This is the long member between a robot's shoulder and elbow, one per robot, 5,000 a year.

It joins two aluminium end fittings with epoxy. Each has a spigot 104.88 mm in diameter and 30 mm long, with a 1 mm chamfer at its tip, behind a flat shoulder of 110 mm diameter. The shoulders face each other 402.2 mm apart, and the outside should run flush with them. The epoxy wants a 0.06 mm gap.

Worst bending is 330 N m along the whole length. Under it the ends should tilt by less than 0.1° to each other, because the tool is more than 0.8 m further out. A bundle of wires, about 6 mm thick, runs through the middle. The end faces must conduct to the shoulders for the earth bond, which silver epoxy between them carries across. It'll be wiped wet and knocked in transport, and every kilogram here loads the shoulder motor.

Tilt decides the wall, not strength. A 110 mm tube with a 3 mm wall in aluminium tilts by 330,000 x 402 / (69,000 x 1.44 million) = 0.0013 rad, or 0.08°. It weighs about 1.1 kg.

Drawn 6061 tube comes with a good outside, so only the ends are machined. Each is faced, to set the 402.2 mm length, and bored to 105 mm for the glue gap. The bore is 31 mm deep, so the spigot can't bottom before the shoulder seats, and then tapers back to the full wall over 1 mm. A 0.5 mm chamfer leads the spigot in.

At the bored ends 2.5 mm of wall is left, and bending gives 15 MPa there. The epoxy sees about 1.3 MPa. The tube is left bare: 6061 stands wet wiping, and the end faces stay conductive.

CAD program (build123d, mm):

```python
"""Upper arm tube."""

from dataclasses import dataclass
from build123d import *

UPPER_ARM = 612.7
UPPER_ARM_OFFSET = 176
FOREARM_OFFSET = 39
LEAD_IN = ("c", 0.5)


@dataclass(frozen=True)
class Module:
    """One size of joint. The crossing is where its own axis meets that of its side port."""

    name: str
    r: float  # barrel
    end: float  # crossing to the barrel's output end
    mate: float  # crossing to the plane where the next link begins
    port: float  # crossing to the side port's end
    band: float  # width of the seam band
    top: float  # crossing to the top of the lid
    rim: float  # crossing to the middle of the slanted rim
    slant: float
    crown: float  # radius of the lid's edge
    clamped: bool
    gear: int  # strain wave size
    gear_r: float  # flanges of circular spline and output bearing
    gear_circle: float
    gear_screw: tuple
    gear_flange: float  # thickness of each of the two
    teeth: float  # width of the teeth, as in the catalogue set of that size
    cup: float  # from the flexspline's boss to the circular spline's face, likewise
    sunk: float  # how deep the cup stands in the output bearing
    face: float  # z of the output bearing's face
    race_r: float
    race: float  # width of the inner ring
    outer_r: float  # body of the outer ring
    hub_screw: tuple  # flexspline and output flange to the inner ring
    hub: float  # what that screw clamps
    cup_screws: tuple  # circle radius, count
    flange_screws: tuple
    front: tuple  # front motor bearing: bore, outside
    stator: tuple  # outside, bore, stack, end winding, slots
    rotor: tuple  # bore, poles
    preload: tuple  # the motor bearings' wave washer: turns, free height, newtons as fitted
    star_r: float
    spokes: int
    brake_spring: tuple  # thickness, free height, newtons as fitted
    post: float  # standoff from board to lid
    lid_angles: tuple
    shield_angles: tuple
    brake_angle: float
    lead_r: float  # where the leads leave the winding
    lead_angle: float
    motor_socket: tuple  # radius and angle on the board
    guide_angle: float  # of the wire guide's two screws, each side of the wire way

    neck = property(lambda j: j.port - (j.band / 2 if j.clamped else j.band))  # where the neck's skin ends
    seat = property(lambda j: j.cup_z + j.cup)  # the gear's seat on the web
    cup_z = property(lambda j: j.face + j.race - j.sunk)
    pitch_r = property(lambda j: 1.27 * j.gear)
    front_z = property(lambda j: j.seat + WEB_LIP + WAVE_WASHER)
    stack_z = property(lambda j: j.seat + WEB + 1.5 + j.stator[3])
    winding_z = property(lambda j: j.stack_z + j.stator[2] + j.stator[3])
    winding_r = property(lambda j: (j.stator[0] + j.stator[1]) / 4)
    deck = property(lambda j: j.winding_z + 1.5)  # the end shield's seat
    shield_z = property(lambda j: j.deck + SHIELD)
    board_z = property(lambda j: j.shield_z + BOARD_POST)
    post_z = property(lambda j: j.board_z + BOARD + j.post)
    shaft_top = property(lambda j: j.shield_z + CLIP_Z + CLIP + CLIP_EDGE)
    encoder_z = property(lambda j: j.board_z + BOARD + READER + READER_GAP)
    guide_z = property(lambda j: j.board_z + BOARD + GUIDE_POST)
    guide_angles = property(lambda j: (-j.guide_angle, j.guide_angle))
    board_angles = property(lambda j: j.lid_angles + j.guide_angles)
    room_r = property(lambda j: j.r - 4.6)
    board_r = property(lambda j: j.r - 5)
    post_r = property(lambda j: j.r - 9)
    pot_r = property(lambda j: j.stator[0] / 2 + 4)
    wire_r = property(lambda j: j.pot_r + 3)
    pin_r = property(lambda j: j.star_r - 2.5)
    cam_circle = property(lambda j: (SHAFT_BORE + j.front[0]) / 4)
    clamp_r = property(lambda j: j.r - BAND_SEAT)
    clamp_screw_r = property(lambda j: j.lip_r + 4.4)
    lip_r = property(lambda j: j.clamp_r - 11)
    throat_r = property(lambda j: j.lip_r - LIP)
    bore_r = property(lambda j: j.lip_r - 9 if j.clamped else SPIGOT_R - 2)


LARGE = Module("Large", r=75.5, end=81, mate=UPPER_ARM_OFFSET / 2, port=UPPER_ARM_OFFSET / 2, band=14, top=86, rim=55.5, slant=17, crown=10, clamped=True,
               gear=32, gear_r=71, gear_circle=66, gear_screw=(5, 25), gear_flange=7.5, teeth=14, cup=37.8, sunk=2.8,
               face=-73, race_r=47, race=18, outer_r=56, hub_screw=(6, 16), hub=7, cup_screws=(25, 12), flange_screws=(38, 12),
               front=(40, 52), stator=(115, 87, 25, 6.5, 24), rotor=(72, 28), preload=(3, 4.5, 270), star_r=48, spokes=4, brake_spring=(0.75, 1.65, 860), post=30,
               lid_angles=(30, 90, 150, 210, 270, 330), shield_angles=(45, 165, 225, 315), brake_angle=120, lead_r=52, lead_angle=240, motor_socket=(56, 190), guide_angle=12)
MEDIUM = Module("Medium", r=58.5, end=62, mate=(UPPER_ARM_OFFSET - FOREARM_OFFSET) / 2, port=(UPPER_ARM_OFFSET - FOREARM_OFFSET) / 2, band=13, top=68, rim=43.5, slant=17, crown=10, clamped=True,
                gear=25, gear_r=55, gear_circle=51, gear_screw=(4, 20), gear_flange=6, teeth=10, cup=31.8, sunk=4.8,
                face=-56, race_r=38, race=13, outer_r=46, hub_screw=(5, 12), hub=5, cup_screws=(19, 12), flange_screws=(30, 12),
                front=(35, 47), stator=(85, 63, 15, 4.5, 18), rotor=(51, 20), preload=(2, 4, 160), star_r=38, spokes=2, brake_spring=(0.55, 1.5, 430), post=22,
                lid_angles=(45, 135, 225, 315), shield_angles=(75, 165, 255, 345), brake_angle=105, lead_r=39.5, lead_angle=280, motor_socket=(46, 190), guide_angle=25)
WEB, WEB_LIP = 8.5, 1.5
SHAFT_BORE = 17.5
SHIELD = 5
WAVE_WASHER = 1.5
STAR_Z = 2
STAR = 1.5
FRICTION_WASHER = 1
BRAKE_SPRING = 1
CLIP_Z = STAR_Z + STAR + FRICTION_WASHER + BRAKE_SPRING
CLIP = 1.2
CLIP_EDGE = 1.7
READER = 0.9
READER_GAP = 0.4
BOARD = 1.6
BOARD_POST = 12
GUIDE_POST = 15
LIP = 2.6
BAND_SEAT = 1.5
SPIGOT_R = 39
UPPER_TUBE = (55, 3)
TUBE_LAP = 30
TUBE_SEAT = 0.5
SHOULDER_FLARE = 27
ELBOW_FLARE = 15
FLARE_RUN_OUT = 6
UPPER_TUBE_LENGTH = UPPER_ARM - LARGE.port - MEDIUM.port - SHOULDER_FLARE - ELBOW_FLARE - 2 * FLARE_RUN_OUT


def section(profile):
    """The half section of a round piece, in the XZ plane."""
    with BuildSketch() as half:
        with BuildLine():
            Polyline([corner[:2] for corner in profile], close=True)
        make_face()
        for r, z, kind, size in (corner for corner in profile if len(corner) > 2):
            (chamfer if kind == "c" else fillet)(half.vertices().sort_by_distance((r, z, 0))[0], size)
    return Plane.XZ * half.sketch.face()


def tube_seat_r(tube):
    return tube[0] - tube[1] + TUBE_SEAT


def tube_profile(tube, length):
    """Drawn tube, faced and bored at both ends for the spigots."""
    end = [(tube[0] - tube[1], TUBE_LAP + 2), (tube_seat_r(tube), TUBE_LAP + 1), (tube_seat_r(tube), 0, *LEAD_IN), (tube[0], 0)]
    return [*end, *[(r, length - z, *edge) for r, z, *edge in end[::-1]]]


tube = UPPER_TUBE
length = UPPER_TUBE_LENGTH

with BuildPart() as piece:
    revolve(section(tube_profile(tube, length)), Axis.Z)

result = piece.part
```
